- Lid of the sealed aluminium housing in which a disk drive's disks and heads run.
- Datum: spindle axis and the housing's rim; x points away from the heads' carriage, z outward.
- The rim follows a drum of radius 116 joined to a box that ends at x = -166 and is 186 wide. Its wall is 4 thick.
- Ten M4 threads in the rim, each in a rib 10 across on the wall's outside: at radius 118, at ±13°, ±58° and ±103° from x, and at (-70, ±95) and (-152, ±95).
- Between them lies a closed-cell foam gasket 2 thick, which must end at 1.4 however hard the screws are driven.
- A self-adhesive breather filter, 25 across and 3 thick, goes inside on the axis and needs an opening to the room.
- The rotating parts stay 10 below the rim.
- No particle may come off it; room air to 35 °C.
- Yearly need: 4,000.

The gasket has to stop at 1.4 mm, so the lid carries its own stops. Round each screw a collar, 7.6 mm across, stands 1.4 mm below the sealing face and meets the rim metal to metal.

The outline, with bosses for ten screws outside the wall, is a natural die casting. I use A380, with 2° draft outside and 3° inside. At 4,000 a year the die replaces milling a keyhole-shaped plate nearly 300 mm long.

The lid is 10 mm high but hollowed from below by 7 mm, which leaves a 3 mm roof with a stiff edge. That edge is 5.5 mm wide at the sealing face, a little more than the housing's 4 mm wall, so the lid backs the gasket over the wall's whole width. The screw holes are cast, 4.9 mm tapering to 4.5 mm, and need no drilling.

A 2 mm hole on the axis opens the breather. The hollow holds the 3 mm filter with 4 mm to spare below it.

As drawn, the lid is a bare casting and misses the need that no particle comes off it: flash, burrs and loose grains of its skin can fall on the disks. Before the filter goes in, the lid must be deburred, at the 2 mm hole too, washed, and given an electrophoretic coat about 0.02 mm thick.

CAD program (CadQuery, mm):

```python
"""Module cover. z = 0 is its sealing face, 1.4 above the housing's rim."""

import math
import cadquery as cq

DRAFT = 1
DRUM_R = 116
BOX_X = -166
BOX_H = 186
WALL = 4
LID_H = 10
SEAL_GAP = 1.4
COLLAR_D = 7.6
RIB_D = 10
RIB_OUT = 2
RIB_ANGLES = (13, 58, 103)
DRUM_RIBS = [((DRUM_R + RIB_OUT) * math.cos(math.radians(a)), s * (DRUM_R + RIB_OUT) * math.sin(math.radians(a))) for a in RIB_ANGLES for s in (1, -1)]
RIBS = DRUM_RIBS + [(x, s * (BOX_H / 2 + RIB_OUT)) for x in (-70, -152) for s in (1, -1)]
BREATHER = (0, 0)  # on the axis, where the pressure is lowest, so that every leak goes outward


def peg(points, d, root, tip, draft=DRAFT):
    """Round bosses or cores, d across at the root."""
    length = abs(tip - root)
    cone = cq.Solid.makeCone(
        d / 2,
        d / 2 - length * math.tan(math.radians(draft)),
        length,
        dir=cq.Vector(0, 0, 1 if tip > root else -1),
    )
    return (
        cq.Workplane("XY", origin=(0, 0, root))
        .pushPoints(points)
        .eachpoint(lambda loc: cone.moved(loc), True)
    )


def keyhole(inset=0):
    """Outline of drum and actuator box."""
    drum_r = DRUM_R - inset
    left = BOX_X + inset
    half = BOX_H / 2 - inset
    corner = 7 - inset
    meet = -math.sqrt(drum_r**2 - half**2)
    return (
        cq.Workplane("XY")
        .moveTo(meet, half)
        .lineTo(left + corner, half)
        .tangentArcPoint((left, half - corner), relative=False)
        .lineTo(left, corner - half)
        .tangentArcPoint((left + corner, -half), relative=False)
        .lineTo(meet, -half)
        .threePointArc((drum_r, 0), (meet, half))
        .close()
    )


def lid_casting():
    return (
        keyhole()
        .extrude(LID_H, taper=2)
        .union(peg(RIBS, RIB_D, 0, LID_H, 2))
        .union(peg(RIBS, COLLAR_D, 0, -SEAL_GAP, 3))
        .cut(keyhole(WALL + 1.5).extrude(LID_H - 3, taper=3))
        .faces("|Z")
        .filter(lambda f: abs(f.Center().z - (LID_H - 3)) < 0.01)
        .edges()
        .fillet(1)
        .cut(peg(RIBS, 4.9, LID_H, -SEAL_GAP))
    )


breather = cq.Workplane("XY", origin=(*BREATHER, LID_H)).circle(2 / 2).extrude(-3)

result = lid_casting().cut(breather)
```
